Two identical links, one on each side, carry the push from a hand lever's pin to a slider. 100,000 are needed a year.

Take the slider's trunnion as the datum. The trunnion is 6.85 mm thick, and the link swings on it. The lever's pin is 34 mm away; its soft 4.9 mm end passes through the link and will be spun over to fasten it. Nothing may stand out beyond the link there, because a wall runs alongside. Between the pin's shoulder and that wall there are 2.75 mm.

With the lever open, a fixed cross pin comes within 6.9 mm of the line through both centres, about 2 mm from the trunnion towards the lever. The worst load is 1.55 kN of compression per link. The joints are greased, but the tool gets damp.

A flat plate does this job, and at 100,000 a year it is pierced and blanked from strip. I use C45, hardened for the rubbing trunnion hole and blackened.

The thickness is 2.5 mm, which leaves 0.25 mm to the wall. Compression isn't critical: with the narrow end's width throughout, the link would buckle at π² x 210,000 x 14 / 34² = 25 kN. Bearing pressure at the pin's end, on the 2 mm of straight hole, is 1550 / (4.9 x 2) = 158 MPa.

The trunnion hole is 7 mm, the pin hole 5 mm. The pin hole has a 6 mm countersink on the outside, so the spun end fills it and finishes flush.

The plate tapers from 13.4 to 10.8 mm, following the two hole sizes, and leaves 3 mm of steel beyond each hole. At the wide end its edge passes the cross pin by about 0.4 mm.

CAD program (FreeCAD, mm):

```python
"""Link."""

import FreeCAD as App
import Part
from FreeCAD import Vector

LINK_L = 34
END_HOLE = 5
TRUNNION_HOLE = 7
LINK_T = 2.5
LINK_SINK = 6
LINK_OUTLINE = [(-6.5, -6.7, 6.4), (LINK_L + 5.5, -5.4, 5.3), (LINK_L + 5.5, 5.4, 5.3), (-6.5, 6.7, 6.4)]


corners = [Vector(x, y, 0) for x, y, radius in LINK_OUTLINE]
outline = Part.makePolygon(corners + corners[:1])
link = Part.Face(outline).extrude(Vector(0, 0, LINK_T))
for x, y, radius in LINK_OUTLINE:
    middle = Vector(x, y, LINK_T / 2)
    edge = min(link.Edges, key=lambda e: e.CenterOfMass.distanceToPoint(middle))
    link = link.makeFillet(radius, [edge])

link = link.cut(Part.makeCylinder(TRUNNION_HOLE / 2, LINK_T))
link = link.cut(Part.makeCylinder(END_HOLE / 2, LINK_T, Vector(LINK_L, 0, 0)))

# 90 degree countersink
sink_depth = (LINK_SINK - END_HOLE) / 2
link = link.cut(Part.makeCone(END_HOLE / 2, LINK_SINK / 2, sink_depth, Vector(LINK_L, 0, LINK_T - sink_depth)))

result = link
Part.show(result)
```
